- Covers the front part of a rover's electronics box, over battery isolator, meter and fuses. It is taken off often and must come away alone.
- Datum: rover's centre; x rearward, y to the right.
- Frame below: 20 wide bars on y ±167 and on x −170 and 35, with a foam seal on them, 1 thick when squeezed.
- M4 threads in the frame: x −140 and −10, y ±167; also x 35, y ±90, right on the seam with the next panel.
- Next panel: 3 thick, begins at x 35.2.
- Box walls' outer faces: x −203 and y ±180.
- Live 24 V terminals underneath; dust above; no cable passes through.
- 2 a year.

The lid lies over live fuses and carries nothing, so it should insulate and be flat. I cut it by laser from 3 mm acrylic, level with the next panel.

It measures 237.8 × 360 mm: flush with the walls outside, and ending at x 34.8, which leaves a 0.4 mm seam. The seam lies over the foam on the cross bar, so no dust falls through.

Four 4.5 mm holes take the M4 screws along the sides. Over their 334 mm spacing, acrylic grows about 0.3 mm more than the aluminium frame for 20 °C, and the holes' 0.5 mm of play allows it.

At the seam there is no room for a row of screws in each panel. Two half-round notches at y ±90 share their screws with the next panel, and a large washer presses both edges down. With six screws out, the lid lifts off and the next panel stays on its own screws.

The part in CadQuery (millimetres):

```python
"""Front lid. Over isolator, meter and fuses; no lead passes through it."""

import cadquery as cq

SIDES = (-1, 1)
CLEAR = {2.5: 2.9, 3: 3.4, 4: 4.5, 5: 5.5, 6: 6.6, 8: 9}  # clearance holes
SMALL = 20
DECK_Y = 177
FRAME_Y = DECK_Y - SMALL / 2
POST_X = (-190, 275)
PANEL_T = 3
BOX_X = (POST_X[0] - SMALL / 2, POST_X[1] + SMALL / 2)
LID_SCREW_X = (-140, -10)
GLAND_SEAM_X = 35  # a fixed strip of the top, between the two lids, carries the mast's gland
SEAM_GAP = 0.4
SEAM_SCREW_Y = 90


def panel(x0, x1, y0, y1, thickness, corner=2):
    """A flat plate that lies on z = 0."""
    return (
        cq.Workplane("XY")
        .center((x0 + x1) / 2, (y0 + y1) / 2)
        .rect(x1 - x0, y1 - y0)
        .extrude(thickness)
        .edges("|Z")
        .fillet(corner)
    )


LID_X, LID_Y = (BOX_X[0] - PANEL_T, BOX_X[1] + PANEL_T), DECK_Y + PANEL_T
FRONT_LID_SCREWS = [(x, side * FRAME_Y) for side in SIDES for x in LID_SCREW_X]
SEAM_SCREWS = [(GLAND_SEAM_X, side * SEAM_SCREW_Y) for side in SIDES]

lid = (
    panel(LID_X[0], GLAND_SEAM_X - SEAM_GAP / 2, -LID_Y, LID_Y, PANEL_T)
    .faces(">Z")
    .workplane(origin=(0, 0, PANEL_T))
    .pushPoints(FRONT_LID_SCREWS + SEAM_SCREWS)
    .hole(CLEAR[4])
)

result = lid
```
